We need a key that lines up a tailstock with the slot of a milling table. Two are used per unit, 600 a year.

Take the tailstock's sole as datum. Above it is a groove 16 mm wide and 5 mm deep, with an M6 hole tapped 15 mm deep in its floor. Below it is the table slot, 16 mm wide to DIN 650. The key may enter the slot by up to 8 mm and be up to 30 mm long.

An M6 x 16 socket screw holds it from below; the head is 10 mm across and 6 mm high and must not stand out. In the worst case one key takes 2 kN sideways. The fitter lowers a heavy unit into the slot without seeing it.

The key is a block milled from C45, then hardened and ground on its sides to 15.99 mm, which suits both the groove and the slot. It is 10 mm high: 5 mm in the groove, 5 mm in the table.

At 22 mm long, with 1 mm chamfers, each side keeps a flat of 20 x 4 mm in the slot. 2 kN over 80 mm2 is 25 N/mm2, which is light. The chamfers on the corners and lower edges lead the key in when the slot is out of sight.

The counterbore is 11 mm wide and 6.5 mm deep, so the head lies 0.5 mm below the surface. That leaves 3.5 mm of steel under the head and puts 12.5 mm of screw into the base.

The model, in OpenSCAD:

```openscad
// Base key, drawn upside down: z = 0 is its lower face in use, in the table slot, and the tailstock's sole is at z = -5.

$fn = 96;

KEY_W = 16;  // 16 h6 for a T-slot 16, DIN 650
KEY_L = 22;
KEY_H = 10;
KEY_PLAY = 0.01;
KEY_LEAD = 1;
KEY_SCREW = 6;
CLEAR = [[4, 4.3], [6, 6.6], [8, 8.4], [10, 10.5]];
CAP_ROOM = [[6, 11], [8, 14]];
EDGE = 0.5;
KEY_SINK = KEY_SCREW + EDGE;

eps = 0.01;

module key_outline() {
    width = KEY_W - KEY_PLAY;
    hull() {
        square([KEY_L - 2 * KEY_LEAD, width], center = true);
        square([KEY_L, width - 2 * KEY_LEAD], center = true);
    }
}

module key_body() {
    translate([0, 0, -KEY_H])
        hull() {
            linear_extrude(KEY_H - KEY_LEAD)
                key_outline();
            linear_extrude(KEY_H)  // leads into the T-slot
                offset(delta = -KEY_LEAD)
                    key_outline();
        }
}

module screw_hole() {
    translate([0, 0, -KEY_H - eps])
        cylinder(d = lookup(KEY_SCREW, CLEAR), h = KEY_H + 2 * eps);
    translate([0, 0, -KEY_SINK])
        cylinder(d = lookup(KEY_SCREW, CAP_ROOM), h = KEY_SINK + eps);
}

difference() {
    key_body();
    screw_hole();
}
```
